Speed on our bench pump is set by a potentiometer, and this is the knob that the user turns, with two fingers, through 300°. The setting must be visible from above. Heights are from the panel's top face, on the shaft's axis. The shaft is 6 mm across and ends at 12 mm. A splined plastic sleeve grips its top end; the sleeve is 9.09 mm across and 5.5 mm long and carries the knob. Round the shaft's foot sit a washer, 12 mm across and 0.5 mm high, and a nut, 11.5 mm over its corners; the threaded bush ends at 3 mm. The knob must hide the nut and not rub on the panel. The gauge's rim is 21.5 mm from the axis and the panel's front edge 15 mm. Nothing may rise above 27 mm. Indoor use, 5 to 40 °C. We make 3,000 a year and have our own lathes.

Everything on this knob but its mark is round, so I turn it from aluminium bar on our own lathes and need no mould. It is then anodised.

The foot has to cover the nut. A recess 13 mm across and 3 mm deep clears the nut's corners by 0.7 mm and the bush's end by 0.5 mm. That recess is wider than the 12.6 mm grip, so the knob flares to a 15 mm skirt.

The sleeve is pressed to the end of a 9 mm bore, where the 0.09 mm interference is taken mostly by the softer plastic. The bore ends 11.5 mm above the knob's foot. With the shaft's tip against it at 12 mm, the foot stays 0.5 mm off the panel.

The knob is 16 mm tall, which leaves 8.5 mm of knurled grip above the flare. Fingers have 15 mm between grip and gauge. A shallow milled mark near the top's edge shows the setting.

The part in FreeCAD (millimetres):

```python
"""Knob. Z = 0 is its foot, 0.5 mm above the panel's top face."""

import math

import FreeCAD as App
import Part
from FreeCAD import Vector

KNOB_D = 12.6
SKIRT_D = 15
KNOB_H = 16
SKIRT_H, FLARE_H, KNOB_EDGE = 2.5, 7, 0.5
MARK_X, MARK_L, MARK_DEPTH = 4, 2, 0.15
RECESS_D = 13
RECESS_H = 3
CORE_D = 9
SPLINE_L = 8.5

r, skirt = KNOB_D / 2, SKIRT_D / 2

# the flare leaves the grip vertically, so its centre is level with FLARE_H
flare_w, flare_h = skirt - r, FLARE_H - SKIRT_H
flare_r = (flare_w**2 + flare_h**2) / (2 * flare_w)
half = math.asin(flare_h / flare_r) / 2
flare_mid = Vector(r + flare_r * (1 - math.cos(half)), 0, FLARE_H - flare_r * math.sin(half))

outline = Part.makePolygon([
    Vector(r, 0, FLARE_H),
    Vector(r, 0, KNOB_H - KNOB_EDGE),
    Vector(r - KNOB_EDGE, 0, KNOB_H),
    Vector(0, 0, KNOB_H),
    Vector(0, 0, 0),
    Vector(skirt, 0, 0),
    Vector(skirt, 0, SKIRT_H),
])
flare = Part.Arc(Vector(skirt, 0, SKIRT_H), flare_mid, Vector(r, 0, FLARE_H)).toShape()
profile = Part.Face(Part.Wire(outline.Edges + [flare]))
knob = profile.revolve(Vector(0, 0, 0), Vector(0, 0, 1), 360)  # the grip above the flare is knurled

knob = knob.cut(Part.makeCylinder(RECESS_D / 2, RECESS_H))
knob = knob.cut(Part.makeCylinder(CORE_D / 2, RECESS_H + SPLINE_L))

# index mark
mark_z = KNOB_H + 0.5 - MARK_DEPTH
start = Vector(MARK_X - MARK_L / 2, 0, mark_z)
end = Vector(MARK_X + MARK_L / 2, 0, mark_z)
along = Vector(1, 0, 0)
mark = Part.makeCylinder(0.5, MARK_L, start, along).multiFuse([
    Part.makeSphere(0.5, start, along, -90, 0, 360),
    Part.makeSphere(0.5, end, along, 0, 90, 360),
])

result = knob.cut(mark)
Part.show(result)
```
